Main shell of a jet-washed actuator, −40 to 85 °C; 40,000 a year. Origin on the rod's axis; x to the motor, y up, z rearward; mm, points as x/y.
- Cover gasket on z 63.5; M3 screws at −17.4/19.4, 68.4/19.4, 68.6/−7.3, −17.1/−16.2.
- Gear carrier on z 46; M3 at 7.5/18.7, 65.6/7, 35/−12.4. Ø3 dowels at −3.5/18.7, 44/−13, from z 40.5 back.
- Ø30 motor at 42.8/5.7, z 6.5 to 56.5; its Ø10 tail, to z 3.3, sits in a 10 × 1.5 damping ring that the shell holds.
- Circuit board at x 24 to 25.6 (solder pins to x 26.8), z 10.2 to 50.5, down to y −15; the socket's two Ø1.2 cores run past it at x 30.5, y −12.7 and −14.1.
- Tube 30 × 29 (corners R12 at +/+ and −/−, else R3.6) leaves the front inside a 2.5 mm O-ring; a collar on z 5 holds the ring, M3 at 14.3/15.2, −14.6/−14.1.
- Underneath: cable at y −14; Ø9 socket at x 58, z 14, its M3 screw at z 5.6; Ø4 vent at x 58, z 54; clip, M3 at x 66.4, z 42.
- Load: gear reaction, 5.3 N m; no thrust.
- Room: 110 wide, 55 high.

The shell carries no thrust but has many seats at fixed places, so at this volume it is die-cast in A380 with 2.5 mm walls, machined only where parts seat, and powder coated.

The room opens fully to the rear, so one core forms it. The outside widens toward the joint by 1.35° a side and 2.1° below. The joint is cast 0.4 mm high and faced. Ribs along the walls rise to z 46 for the carrier and to z 45.5 for the dowels, so all of these are machined from the open side.

The O-ring's gland is cast. It leaves 1.9 to 1.73 mm round the tube, which squeezes the 2.5 mm cord by 24 to 31%. A 20° lead-in guides the ring as the collar pushes it in. It is only 1 mm long, and with a plain edge its mouth would leave 2.26 mm round the tube, 0.24 mm less than the cord, so the edge could cut the ring. The edge is therefore rounded to R0.5, which opens the mouth to 2.6 mm. Under the tube the gland leaves less than the usual wall: 0.7 mm at its rounded mouth and 1.7 mm at its inner end. This short rim carries only the ring's squeeze. Beside the lower collar screw's thread the gland leaves still less: 0.3 mm at its rounded mouth. That grows to 1 mm by z 6, and the screw has 4 mm of thread behind that, enough for an M3 in A380.

A recess under the motor side takes socket, cable and clip within the outline. The screw holes there are blind, backed by a boss and a rib, so water cannot follow the threads inside.

The part in build123d (millimetres):

```python
"""Housing."""

from math import cos, radians, sin, tan
from build123d import *

NEAR, FAR, TOP, BOTTOM = -20.3, 71.3, 24.2, -17.8
RECESS_X, RECESS_Y = 49.3, -9.7
CROWN_R, SIDE_R, CORNER_R = 400, 200, 5.5
DRAFT, BOTTOM_DRAFT = 1.35, 2.1
WALL = 2.5
CAST_R = 0.8
CHAMFER_Z, CHAMFER_TOP, CHAMFER_FAR = 4, 4.3, 2.4
CHAMFER_NEAR = 2  # leaves the collar a lip beside the tube
FACE_R, FACE_Y, FACE_Z = 48, 1, -3.7  # the front face bulges: its radius and its crest
JOINT_Z = 63.5
GASKET_GAP = 0.9
JOINT_STOCK = 0.4
COVER_Z = JOINT_Z + GASKET_GAP
CORNER_SCREWS = [(-17.4, 19.4), (68.4, 19.4), (68.6, -7.3), (-17.1, -16.2)]
CORNER_BOSS_R = 4.7
COLLAR_X = 19.9
COLLAR_Z = 5
COLLAR_R = 1
STEP_FLOOR_Z = 9.5
COLLAR_SCREWS = [(14.3, 15.2), (-14.6, -14.1)]
ROOT_GLAND = 1.85
ROOT_GLAND_DEPTH = 3.2
TUBE_PLAY = 0.4
ROOT_LEAD, ROOT_LEAD_ANGLE = 1, 20  # the gland's lead-in
ROOT_EDGE_R = 0.5  # rounds the lead-in's edge, so that its mouth is wider than the cord
SOCKET_X, SOCKET_Z, SOCKET_D, SOCKET_EAR, SOCKET_THREAD = 58, 14, 9, 8.4, 4.8  # the socket's wire plug passes through its hole
SOCKET_MOUTH = SOCKET_D + 0.6
GUARD_X, GUARD_Y, GUARD_Z = 28.3, -13, 44  # a rib that keeps the socket's cores from the board
VENT_X, VENT_Z, VENT_D = 58, 54, 4  # lets the air follow the rod
LEAD_CLIP_X = 66.4
LEAD_CLIP_Z = 42
LEAD_CLIP_THREAD = 5.6
TUBE_W, TUBE_H, TUBE_BROAD_R, TUBE_TIGHT_R = 30, 29, 12, 3.6
TUBE_REAR_Z = 46
FIRST, SECOND, THIRD = (0.5, 11, 51, 0.35, 0.07), (0.5, 10, 53, 0.4, 0.02), (0.8, 10, 40, 0.4, 0.02)
THIRD_ANGLE, SECOND_ANGLE, FIRST_ANGLE = 22, -42.8, 35.3
MOTOR_L = 50
MOTOR_Z = 56.5
PLATE_SCREW, LEG_SCREWS = (7.5, 18.7), [(65.6, 7), (35, -12.4)]
CARRIER_SCREWS = [PLATE_SCREW, *LEG_SCREWS]
DOWELS = [(-3.5, 18.7), (44, -13)]
DOWEL_D = 3
PIN_GRIP = 0.03
DOWEL_RIB_Z = 45.5
DOWEL_DEPTH = 5
PITCH = {3: 0.5, 4: 0.7}
TAP_DRILL = {3: 2.5, 4: 3.3}
COLLAR_THREAD = 6
CASE_THREAD = 7.6
ON_BASE = (Align.CENTER, Align.CENTER, Align.MIN)
FROM_TOP = (Align.CENTER, Align.CENTER, Align.MAX)


def slope(angle):
    return tan(radians(angle))


def polar(radius, angle, centre=(0, 0)):
    return centre[0] + radius * cos(radians(angle)), centre[1] + radius * sin(radians(angle))


def centre_distance(stage):
    return stage[0] * (stage[1] + stage[2]) / 2


SECOND_AT = polar(centre_distance(THIRD), THIRD_ANGLE)
FIRST_AT = polar(centre_distance(SECOND), SECOND_ANGLE, SECOND_AT)
MOTOR_AT = polar(centre_distance(FIRST), FIRST_ANGLE, FIRST_AT)
SOCKET_SCREW_Z = SOCKET_Z - SOCKET_EAR * cos(radians(DRAFT))
SOCKET_Y, SOCKET_SCREW_Y, VENT_Y, LEAD_CLIP_Y = (RECESS_Y - (z - CHAMFER_Z) * slope(DRAFT) for z in (SOCKET_Z, SOCKET_SCREW_Z, VENT_Z, LEAD_CLIP_Z))


def rounded_polygon(corners, plane=Plane.XY):
    """A polygon through (x, y) or (x, y, radius)."""
    with BuildSketch(plane) as shape:
        Polygon(*[c[:2] for c in corners], align=None)
        for x, y, radius in (c for c in corners if len(c) == 3):
            fillet(shape.vertices().sort_by_distance((x, y, 0))[0], radius)
    return shape.sketch


def turned(profile):
    """The half section of a round piece about Z, through (radius, z)."""
    return rounded_polygon(profile, Plane.XZ)


def revolved(profile):
    with BuildPart() as body:
        revolve(turned(profile), Axis.Z)
    return body.part


def case_limits(z, inset):
    """Near, far, top, bottom and the recess's wall and roof at a station, drafted away from the joint."""
    run = z - CHAMFER_Z if z <= JOINT_Z else JOINT_Z - CHAMFER_Z - max(z - COVER_Z, 0)
    grow = run * slope(DRAFT) - inset
    return NEAR - grow, FAR + grow, TOP + grow, BOTTOM - run * slope(BOTTOM_DRAFT) + inset, RECESS_X + grow, RECESS_Y - grow


def case_outline(z, inset=0.0, chamfer=0.0, boss_r=None):
    """The crowned section of housing and cover. chamfer: how many times the front chamfer is taken off; boss_r: the radius of the corner bosses to leave out."""
    near, far, top, bottom, wall, roof = case_limits(z, inset)
    near, far, top = near + chamfer * CHAMFER_NEAR, far - chamfer * CHAMFER_FAR, top - chamfer * CHAMFER_TOP
    eaves = top - (far - near - 2) ** 2 / 8 / CROWN_R
    corners = [(near + 0.9, eaves), (far - 0.9, eaves), (far - 0.4, roof), (wall, roof), (wall, bottom), (near + 1.1, bottom)]
    with BuildSketch(Plane.XY.offset(z)) as shape:
        with BuildLine():
            RadiusArc(corners[5], corners[0], SIDE_R)
            RadiusArc(corners[0], corners[1], CROWN_R)
            RadiusArc(corners[1], corners[2], SIDE_R)
            Polyline(corners[2:])
        make_face()
        radius = CORNER_R - inset - 1.5 * chamfer
        radii = {3: WALL + inset, 4: max(3 - inset, 1)}
        if boss_r is None:
            radii |= {0: radius, 1: radius, 2: max(4 - inset, 1), 5: radius}
        else:
            for x, y in CORNER_SCREWS:
                with Locations(Location((x, y), 180 * (x < 0))):
                    Circle(boss_r, mode=Mode.SUBTRACT)
            roots = [v for v in shape.vertices() if any(abs((Vector(v) - Vector(c)).length - boss_r) < 0.01 for c in CORNER_SCREWS)]
            fillet(roots, 1)
        for k, r in radii.items():
            fillet(shape.vertices().sort_by_distance((*corners[k], 0))[0], r)
    return shape.sketch


def before_face(inset=0.0):
    """What lies ahead of the bulging front face, seen from the side; with an inset, ahead of the inner floor and its chamfer."""
    radius = FACE_R - inset
    low, high = ((y, FACE_Z + FACE_R - (radius ** 2 - (y - FACE_Y) ** 2) ** 0.5) for y in (-22, 16.5 if inset else 27))
    with BuildSketch(Plane.YZ.offset(-40)) as shape:
        with BuildLine():
            RadiusArc(high, low, radius)
            Polyline(low, (-22, -10), (30, -10), (30, high[1] + (30 - high[0]) * CHAMFER_Z / CHAMFER_TOP), high)
        make_face()
    return shape.sketch


def dowel_pads(z, radius):
    """One pad runs from its dowel into the top wall, the other fills the corner beside the recess."""
    upper, (x, y) = DOWELS
    with BuildSketch(Plane.XY.offset(z)) as shape:
        with Locations(polar(2, 90, upper)):
            SlotCenterToCenter(4, 2 * radius, rotation=90)
        with Locations((x - radius, y + radius)):
            RectangleRounded(6 + radius, 6.5 + radius, radius, align=(Align.MIN, Align.MAX))
    return shape.sketch


def tube_outline(z=0.0, grow=0.0):
    """Two broad and two tight corners."""
    x, y, broad, tight = TUBE_W / 2 + grow, TUBE_H / 2 + grow, TUBE_BROAD_R + grow, TUBE_TIGHT_R + grow
    return rounded_polygon([(x, y, broad), (-x, y, tight), (-x, -y, broad), (x, -y, tight)], Plane.XY.offset(z))


def blind_hole(d, depth, point=118):
    """The half section of a drilled hole from z = 0 downward."""
    return [(0, 0), (d / 2, 0), (d / 2, -depth), (0, -depth - d / 2 / slope(point / 2))]


def tapped_hole(size, thread):
    """A blind tapped hole from z = 0 downward, drilled three pitches deeper than its thread."""
    section = turned([(0, 0), (size / 2, 0), (size / 2, -thread), (TAP_DRILL[size] / 2, -thread), *blind_hole(TAP_DRILL[size], thread + 3 * PITCH[size])[2:]])
    with BuildPart() as hole:
        revolve(section, Axis.Z)
    return hole.part


def reamed_hole(d, depth):
    """A blind reamed hole from z = 0 downward, with a lead-in, in a hole drilled 0.2 smaller."""
    drill = round(d - 0.2, 1)
    section = turned([(0, 0), (d / 2 + 0.3, 0), (d / 2, -0.3), (d / 2, -depth), (drill / 2, -depth), *blind_hole(drill, depth + 0.7)[2:]])
    with BuildPart() as hole:
        revolve(section, Axis.Z)
    return hole.part


def creases(room, rim_z):
    """The edges at which a room's faces meet at an angle, but for those of its open rim."""
    def angle(edge):
        normals = [face.normal_at(edge @ 0.5) for face in room.faces() if edge in face.edges()]
        return normals[0].get_angle(normals[-1])

    return [edge for edge in room.edges() if abs((edge @ 0.5).Z - rim_z) > 0.01 and angle(edge) > 25]


def housing_room():
    step_x, floor_z = COLLAR_X + 0.2 + WALL, FACE_Z + WALL
    with BuildPart() as room:
        loft([case_outline(z, WALL, 0, CORNER_BOSS_R + (JOINT_Z - z) * slope(DRAFT)) for z in (FACE_Z, JOINT_Z)])
        extrude(before_face(WALL), amount=130, mode=Mode.SUBTRACT)
        extrude(rounded_polygon([(FAR - 9, -6), (FAR + 5, -6), (FAR + 5, 17)], Plane.XZ), amount=40, both=True, mode=Mode.SUBTRACT)
        # floor behind the collar, and the bosses for its screws
        extrude(rounded_polygon([(-30, -6), (step_x + 0.8, -6), (step_x, STEP_FLOOR_Z, 1), (-30, STEP_FLOOR_Z)], Plane.XZ), amount=40, both=True, mode=Mode.SUBTRACT)
        fillet(creases(room.part, JOINT_Z), CAST_R)
        with Locations(*[(x, y, STEP_FLOOR_Z - 1) for x, y in COLLAR_SCREWS]):
            Cone(3.3, 2.9, 6.4, align=ON_BASE, mode=Mode.SUBTRACT)
        # ribs along the walls that take the carrier's screws
        for at, angle in zip(CARRIER_SCREWS, (90, 0, -90)):
            with BuildSketch(Plane.XY.offset(TUBE_REAR_Z)):
                with Locations(Location(polar(4, angle, at), angle)):
                    SlotCenterToCenter(8, 5.6)
            extrude(amount=FACE_Z - TUBE_REAR_Z, taper=-1.2, mode=Mode.SUBTRACT)
        extrude(dowel_pads(DOWEL_RIB_Z, 2.6), amount=FACE_Z - DOWEL_RIB_Z, taper=-1.2, mode=Mode.SUBTRACT)
        # with the lowest of them, this rib makes a channel for the socket's cores
        with BuildSketch(Plane.XY.offset(GUARD_Z)):
            with Locations((GUARD_X, GUARD_Y - 3)):
                SlotCenterToCenter(6, 1.2, rotation=90)
        extrude(amount=FACE_Z - GUARD_Z, taper=-1, mode=Mode.SUBTRACT)
        # rib that keeps the lead clip's hole blind
        with BuildSketch(Plane.XY.offset(TUBE_REAR_Z)):
            with Locations((LEAD_CLIP_X, -7.8)):
                SlotCenterToCenter(7, 5.4, rotation=90)
        extrude(amount=FACE_Z - TUBE_REAR_Z, taper=-1.2, mode=Mode.SUBTRACT)
        # seat of the motor's damping ring
        with Locations((*MOTOR_AT, 0)):
            add(revolved([(5.8, floor_z - 1), (8.4, floor_z - 1), (8, MOTOR_Z - MOTOR_L - 0.5), (6.25, MOTOR_Z - MOTOR_L - 0.5)]), mode=Mode.SUBTRACT)
        # boss that keeps the hole of the socket's screw blind
        with BuildSketch(Plane.XY.offset(SOCKET_SCREW_Z + 3)):
            with Locations((SOCKET_X, -7)):
                SlotCenterToCenter(5, 5.6, rotation=90)
        extrude(amount=FACE_Z - SOCKET_SCREW_Z - 3, taper=-1.5, mode=Mode.SUBTRACT)
    return room.part


machined = True

outside = [case_outline(-CHAMFER_Z, chamfer=2), case_outline(CHAMFER_Z), case_outline(JOINT_Z)]
gland_z, throat = COLLAR_Z + ROOT_GLAND_DEPTH, ROOT_GLAND + 0.05
# the gland's rounded edge in four steps, through (room round the tube, z)
mouth = throat + ROOT_LEAD * slope(ROOT_LEAD_ANGLE) + ROOT_EDGE_R * slope(45 - ROOT_LEAD_ANGLE / 2)
rounding = [polar(ROOT_EDGE_R, 270 - k * (90 - ROOT_LEAD_ANGLE) / 4, (mouth, COLLAR_Z + ROOT_EDGE_R)) for k in range(5)]
with BuildPart() as housing:
    loft(outside, ruled=True)
    extrude(before_face(), amount=130, mode=Mode.SUBTRACT)
    add(housing_room(), mode=Mode.SUBTRACT)
    # step for the collar, gland of the tube's seal with its lead-in, and the tube's opening
    extrude(rounded_polygon([(-30, -5), (COLLAR_X + 0.45, -5), (COLLAR_X + 0.1, COLLAR_Z, COLLAR_R), (-30, COLLAR_Z)], Plane.XZ), amount=40, both=True, mode=Mode.SUBTRACT)
    loft([*[tube_outline(z, room) for room, z in rounding], tube_outline(COLLAR_Z + ROOT_LEAD, throat), tube_outline(gland_z, ROOT_GLAND - 0.12)], ruled=True, mode=Mode.SUBTRACT)
    loft([tube_outline(gland_z, TUBE_PLAY), tube_outline(STEP_FLOOR_Z + 1, TUBE_PLAY + 0.2)], mode=Mode.SUBTRACT)
    if machined:
        with Locations(*[(x, y, JOINT_Z) for x, y in CORNER_SCREWS], *[(x, y, TUBE_REAR_Z) for x, y in CARRIER_SCREWS]):
            add(tapped_hole(3, CASE_THREAD), mode=Mode.SUBTRACT)
        with Locations(*[Location((x, y, COLLAR_Z), (180, 0, 0)) for x, y in COLLAR_SCREWS]):
            add(tapped_hole(3, COLLAR_THREAD), mode=Mode.SUBTRACT)
        with Locations(*[(x, y, DOWEL_RIB_Z) for x, y in DOWELS]):
            add(reamed_hole(DOWEL_D - PIN_GRIP, DOWEL_DEPTH), mode=Mode.SUBTRACT)
        # in the recess's roof: the holes of vent and socket, and the threads of socket and lead clip
        for x, y, z, d in ((SOCKET_X, SOCKET_Y, SOCKET_Z, SOCKET_D), (VENT_X, VENT_Y, VENT_Z, VENT_D)):
            with Locations(Location((x, y, z), (90 + DRAFT, 0, 0))):
                Cylinder(d / 2, 4 * WALL, mode=Mode.SUBTRACT)
        with Locations(Location((SOCKET_X, SOCKET_Y, SOCKET_Z), (90 + DRAFT, 0, 0))):
            Cone(0, SOCKET_MOUTH / 2, SOCKET_MOUTH / 2, align=FROM_TOP, mode=Mode.SUBTRACT)
        for at, length in (((SOCKET_X, SOCKET_SCREW_Y, SOCKET_SCREW_Z), SOCKET_THREAD), ((LEAD_CLIP_X, LEAD_CLIP_Y, LEAD_CLIP_Z), LEAD_CLIP_THREAD)):
            with Locations(Location(at, (90 + DRAFT, 0, 0))):
                add(tapped_hole(3, length), mode=Mode.SUBTRACT)
    else:
        extrude(housing.faces().sort_by(Axis.Z)[-1], amount=JOINT_STOCK)

result = housing.part
```
